A robot stand has four legs, and each needs a foot that ties it to a concrete floor with two M12 anchors. Yearly need: 1,200.

Take the leg's centre as the datum. The leg is 80 mm square, with four M8 threads in its end, 17 mm deep, on a 40 mm square. Rails 80 mm wide leave the leg on two adjacent sides, directly above the foot, so a spanner can only reach the floor on the other two sides. The foot's underside must sit flat on the floor.

When the arm accelerates, a leg presses down with up to 2.5 kN or lifts with about 1.5 kN. The stand gets dragged between sites and mopped around. The foot may extend up to 100 mm from the leg's centre.

A flat plate does this job: 180 mm square and 20 mm thick, in S235, laser cut. The two anchor holes are 13.5 mm, each 70 mm from the centre on a side without a rail. That puts a 24 mm washer 18 mm clear of the leg and 8 mm inside the plate's edge.

Lifting is easy on it. 1.5 kN at 30 mm from the leg's face gives 45 N m, or about 4 MPa across the full width. The thickness therefore isn't set by strength; it adds about 5 kg low down.

Four M8 countersunk screws come up from below, their heads just under the surface so that the plate lies flat. M8 × 35 screws leave about 15 mm in the leg's threads.

Holes are drilled and countersunk in a jig. Edges are broken 0.4 mm, and powder coat protects the steel from the mop.

The model, in build123d:

```python
"""Stand foot."""

import math
from typing import NamedTuple
from build123d import *

X, Y, Z = Vector(1, 0, 0), Vector(0, 1, 0), Vector(0, 0, 1)
SIDES = (1, -1)
PLATE_T = 20
EDGE = 0.4  # machined edges on the outside are broken this wide
PITCH = {3: 0.5, 4: 0.7, 5: 0.8, 6: 1, 8: 1.25, 10: 1.5, 12: 1.75}
TAP_DRILL = {3: 2.5, 4: 3.3, 5: 4.2, 6: 5, 8: 6.8, 10: 8.5, 12: 10.2}
CLEARANCE = {3: 3.4, 4: 4.5, 5: 5.5, 6: 6.6, 8: 9, 12: 14}
DRILL_POINT = math.tan(math.radians(20)) / 2  # of the diameter


def at(point, way=Z, x=None):
    """A place whose Z points along way."""
    return Location(Plane(point, x_dir=x or (Y if abs(way.X) > 0.9 else X), z_dir=way))


def square(half_a, half_b):
    return [(a * half_a, b * half_b) for a in SIDES for b in SIDES]


class Holes(NamedTuple):
    """Holes of one kind: drill, flat (a counterbore), sink, ream, tap or tap through. way points out of the metal."""
    way: Vector
    mouths: list
    d: float
    depth: float
    kind: str = "drill"
    rise: float = 0.0
    fine: float = 0.0

    @property
    def pitch(self):
        return self.fine or PITCH[self.d]

    def pilot(self):
        """Diameter and depth of the drilled hole."""
        if self.kind == "ream":
            return round(self.d) - 0.2, self.depth + 1
        if self.kind.startswith("tap"):
            return self.d - self.fine if self.fine else TAP_DRILL[self.d], self.depth + (2 * self.pitch if self.kind == "tap" else 0)
        return self.d, self.depth

    def broken(self):
        """The countersinks that break their mouths."""
        return Holes(self.way, self.mouths, round(self.d, 1) + 2 * EDGE, 0, "sink")

    def far_side(self, thickness):
        return self._replace(way=-self.way, mouths=[mouth - self.way * thickness for mouth in self.mouths])

    def solids(self):
        d, depth = self.pilot()
        steps = [(0, self.rise), (self.d / 2, self.rise), (self.d / 2, -self.depth), (d / 2, -self.depth), (d / 2, -depth), (0, -depth - d * DRILL_POINT * (self.kind != "flat"))]
        if self.kind == "sink":
            steps = [(0, 0), (self.d / 2, 0), (0, -self.d / 2)]
        tool = Solid.revolve(Face(Wire.make_polygon([(r, 0, z) for r, z in dict.fromkeys(steps)])), 360, Axis.Z)
        return [tool.moved(at(mouth, self.way)) for mouth in self.mouths]


SLOT_PITCH = 40
CORES = square(SLOT_PITCH / 2, SLOT_PITCH / 2)
STAND_FOOT, ANCHOR_AT, ANCHOR_D, PLATE_R = 180, 70, 13.5, 5
ANCHORS = [(ANCHOR_AT, 0), (0, ANCHOR_AT)]
ANCHOR_HOLES = Holes(-Z, [Vector(a, b, 0) for a, b in ANCHORS], ANCHOR_D, PLATE_T + 0.2)
STAND_FOOT_CUTS = [ANCHOR_HOLES, Holes(-Z, [Vector(a, b, 0) for a, b in CORES], CLEARANCE[8], PLATE_T + 0.2),
                   Holes(-Z, [Vector(a, b, 0) for a, b in CORES], 18.3, 0, "sink"), ANCHOR_HOLES.broken(), ANCHOR_HOLES.far_side(PLATE_T).broken()]


def machine(cuts):
    """Takes the machined features off the piece that is being built."""
    for cut in cuts:
        add(cut.solids(), mode=Mode.SUBTRACT, clean=False)


def stand_foot_blank():
    with BuildPart() as foot:
        with BuildSketch():
            RectangleRounded(STAND_FOOT, STAND_FOOT, PLATE_R)
        extrude(amount=PLATE_T)
    return foot.part


with BuildPart() as foot:
    add(stand_foot_blank())
    chamfer(foot.faces().filter_by(Axis.Z).edges(), EDGE)
    machine(STAND_FOOT_CUTS)

result = foot.part
```
